A roll of stretch film, 17 kg and 500 mm long, turns on this upright axle while the arm that carries it circles a pallet at 11 rpm, 1.25 m from the centre. From the 10 mm shelf it stands on, with an M10 bolt from below, the stack is: a core plug with a 12 mm rim, the roll, a second such plug, a 3 mm washer, a spring 45 mm long when free and 30 when set, and a 16 mm collar of 25 mm bore, held by an M8 set screw. The film pulls sideways with up to 60 N, rolls are changed by hand, and 30 axles are needed a year.

The collar's bore calls for 25 mm, and ground bar has that size and surface already. So the axle is S235 bar sawn to length, tapped M10 at one end, chamfered and milled with a flat at the other, and zinc plated. Its diameter needs no turning. Zinc 8 µm thick adds 0.016 mm, which can jam a full 25 mm bar in the collar, so the bar is ordered ground to f7, 24.980 at most.

Length comes from changing the roll. With the spring set, the stack ends at 573. With the spring still free, the collar's top is at 588, and it must already sit on the bar before it can be pushed down. The bar is 594.

The top end is shaped for roll changes. The set screw raises a burr, which on a full round bar the collar would have to pass each time. So the screw bears on a flat 1 mm deep, from 555 up to the top, and the collar is turned until the screw faces it. The flat is 9.8 mm wide, room for the whole M8 screw, and the burr stays below the round. A sawn edge is sharp to the hands and hard to start a close bore on, so the top edge has a 1.5 mm chamfer. One of 1 mm would only just reach the depth of the flat, and leave the flat's end square.

Film pull and 28 N of centrifugal force add up to about 90 N at mid-height, 262 up. That is 24 N m and 16 MPa, and the bar's top moves by about 0.6 mm. To keep its foot from lifting at one edge, the bolt must press it down with the same 16 MPa, over the 412 mm² ring round the hole: 6.6 kN, well within an M10. The hole is 27 deep for 20 mm of bolt.

The model, in build123d:

```python
"""Film spindle."""

from build123d import *

X, Y, Z, O = Vector(1, 0, 0), Vector(0, 1, 0), Vector(0, 0, 1), Vector(0, 0, 0)
CUT = Mode.SUBTRACT
ROD_D = 25
FILM_H = 500
FILM_PLUG = 12
ROLL_SPRING = dict(wire=3, outer=34, active_coils=4, free_length=45, fitted_length=30)
FLAT_DEEP, FLAT_Z, TOP_CHAMFER = 1, 555, 1.5  # the flat starts 2 below the set collar; the chamfer reaches past its depth


def facing(point, way):
    """The plane through a point that looks along a way."""
    return Plane(point, x_dir=Y if abs(Vector(way).X) > 0.9 else X if abs(Vector(way).X) < 1e-6 else Y, z_dir=way)


def boss(points, way, d, length, mode=Mode.ADD):
    with Locations(*[facing(point, way).location for point in points]):
        Cylinder(d / 2, length, align=(Align.CENTER, Align.CENTER, Align.MIN), mode=mode)


def drill(points, way, d, depth):
    boss(points, way, d, depth, CUT)


length = FILM_H + 2 * FILM_PLUG + ROLL_SPRING["fitted_length"] + 40
both = False

with BuildPart() as rod:
    boss([O], Z, ROD_D, length)
    chamfer(rod.faces().sort_by(Axis.Z)[-1].edges(), TOP_CHAMFER)
    drill([O], Z, 10, 27)
    if both:
        drill([(0, 0, length)], -Z, 10, 27)
    # The collar's set screw bears on this flat, and its burr stays below the round
    with Locations((ROD_D / 2 - FLAT_DEEP, 0, FLAT_Z)):
        Box(ROD_D, ROD_D, length, align=(Align.MIN, Align.CENTER, Align.MIN), mode=CUT)

result = rod.part
```
